An electrical enclosure hangs inside a machine's iron pedestal. Four equal spacers hold it below the ceiling and leave room for bolt heads and a cable above it.

- Ceiling: 12 mm thick, with countersunk M6 clearance holes from above. The screws are 25 long and must end flush on top.
- Enclosure: its roof is 1.5 mm sheet with 6.6 mm holes, 113 mm below the ceiling. M6 screws 12 long come from inside.
- Positions: a rectangle of 210 x 65 mm.
- Weight: about 14 kg with its switchgear, plus the tug of an opened door.
- Damp air; no direct splash.
- 80 a year.

Each spacer is a plain column with a thread at both ends. I saw it from 20 mm bright S235 bar to 113 mm, chamfer it, tap it and zinc-plate it against the damp. Bar of this size needs no turning on the outside.

The 20 mm diameter gives the thin roof a broad seat round its 6.6 mm hole where a tug on the door tips the box up against it, and it leaves 7 mm of wall round an M6 thread. It doesn't help against a pull down: there the sheet hangs on the heads of the lower screws, only 10 mm across flats. Put a washer of 18 mm, 1.6 thick, under each of these heads to spread the load; the screw then still enters 12 - 1.5 - 1.6 = 8.9 mm.

The threads are 16 mm deep. The upper screw enters 25 - 12 = 13 mm and the lower one, with its washer, 8.9 mm, so neither bottoms, and both engage for more than their diameter.

Strength is ample: if one screw carried all 14 kg, 137 N over 20 mm² would be 7 MPa. A tug counts for more, since the front and back rows of spacers are only 65 mm apart: 100 N down on the edge of the open door, some 400 mm out from the back row, pulls on the front row with 100 x 400 / 65 = 615 N. With the weight, and all on one screw, that is 752 N or 38 MPa, still little for an M6 screw. Both ends are alike, so it can't be fitted upside down.

CAD program (build123d, mm):

```python
"""Enclosure pillar."""

from math import ceil, radians, sin, tan
from build123d import *

X = Vector(1, 0, 0)
Z = Vector(0, 0, 1)
ADD = Mode.ADD
CUT = Mode.SUBTRACT
PITCH = {3: 0.5, 4: 0.7, 5: 0.8, 6: 1, 8: 1.25, 10: 1.5, 12: 1.75, 16: 2}
POINT = tan(radians(31))
PED_H = 825
PED_TOP = 12
PANEL = Vector(-35, 49, 450)
ENCLOSURE_V = 250


def facing(point, way):
    """The plane at point that looks along way; its y is up unless way is upright."""
    way = Vector(way).normalized()
    return Plane(Vector(point), X if abs(way.Z) > 0.999 else Z.cross(way), way)


def closed(arcs):
    """The wire through (start, middle, end) arcs, or single points, with straight lines between."""
    edges = []
    for arc, following in zip(arcs, arcs[1:] + arcs[:1]):
        if len(arc) == 3:
            edges.append(Edge.make_three_point_arc(*arc))
        if (arc[-1] - following[0]).length > 1e-6:
            edges.append(Edge.make_line(arc[-1], following[0]))
    return Wire(edges)


def corner(before, point, after, r):
    if not r:
        return (point,)
    a, b = (before - point).normalized(), (after - point).normalized()
    half = radians(a.get_angle(b)) / 2
    return point + a * (r / tan(half)), point + (a + b).normalized() * (r / sin(half) - r), point + b * (r / tan(half))


def outline(corners):
    """A face from corners (u, v) or (u, v, radius)."""
    points = [Vector(*c[:2]) for c in corners]
    return Face(closed([corner(points[k - 1], points[k], points[(k + 1) % len(points)], sum(c[2:])) for k, c in enumerate(corners)]))


def disc(d, u=0, v=0):
    return Face(Wire.make_circle(d / 2, Plane((u, v, 0))))


def boss(d, points, way, length, mode=ADD):
    points = points if isinstance(points, list) else [points]
    extrude([facing(p, way) * disc(d) for p in points], length, dir=way, mode=mode)


def holes(d, points, way, depth):
    boss(d, points, way, depth, CUT)


def tap_drill(d, pitch=None):
    return round(d - (pitch or PITCH[d]), 1)


def drilled(d, points, way, depth):
    """Blind holes, with the drill's point beyond depth."""
    points = points if isinstance(points, list) else [points]
    holes(d, points, way, depth)
    add([Solid.make_cone(d / 2, 0, d / 2 * POINT, facing(Vector(p) + way * depth, way)) for p in points], mode=CUT)


def tapped(d, points, way, length, pitch=None):
    """Blind threads, drilled three pitches deeper."""
    drilled(tap_drill(d, pitch), points, way, length + 3 * (pitch or PITCH[d]))
    holes(d, points, way, length)


def lathe(profile, mode=ADD, place=Location()):
    """Revolves corners (r, z) or (r, z, radius) about the z of place."""
    revolve(place * (Plane.XZ * outline(profile)), Axis(place), mode=mode)


def stepped(start, steps, edge, side):
    """Corners (r, z) along diameters outside (side 1) or inside (-1), with their edges broken; a thread has a lead, and a relief at its shoulder."""
    lands = []
    for k, (d, end, *pitch) in enumerate(steps):
        walls = [0 <= j < len(steps) and side * (steps[j][0] - d) > -0.1 for j in (k - 1, k + 1)]
        if pitch and any(walls):
            width, root = max(ceil(4 * pitch[0]) / 2, 1.5), d - 1.6 * pitch[0] if side > 0 else d + 0.6
            parts = [(root, start, start + width, 0), (d, start + width, end, pitch[0])] if walls[0] else [(d, start, end - width, pitch[0]), (root, end - width, end, 0)]
        else:
            parts = [(d, start, end, sum(pitch))]
        lands, start = lands + parts, end
    corners = []
    for k, (d, low, high, pitch) in enumerate(lands):
        for j, z, way in ((k - 1, low, 1), (k + 1, high, -1)):
            free = not 0 <= j < len(lands)
            drop = d if free else side * (d - lands[j][0]) / 2
            size = 0.75 * pitch if pitch and side > 0 and drop > pitch else edge if free else min(edge, 0.5) * (drop > 0.9 and not pitch)
            corners += [(d / 2 - side * size, z), (d / 2, z + way * size)][::way] if size else [(d / 2, z)]
    return corners


def turned(start, *steps, bore=0, edge=0.5, place=Location()):
    """Diameters along z: from start, each step is (diameter, where it ends); edge is the chamfer at both ends."""
    end = steps[-1][1]
    inside = stepped(start, [(bore, end)], min(edge, 0.5), -1) if bore else [(0, start), (0, end)]
    lathe(stepped(start, steps, edge, 1) + inside[::-1], place=place)


length = PED_H - PED_TOP - PANEL.Z - ENCLOSURE_V
with BuildPart() as p:
    turned(0, (20, length))
    tapped(6, (0, 0, 0), Z, 16)
    tapped(6, (0, 0, length), -Z, 16)

result = p.part
```
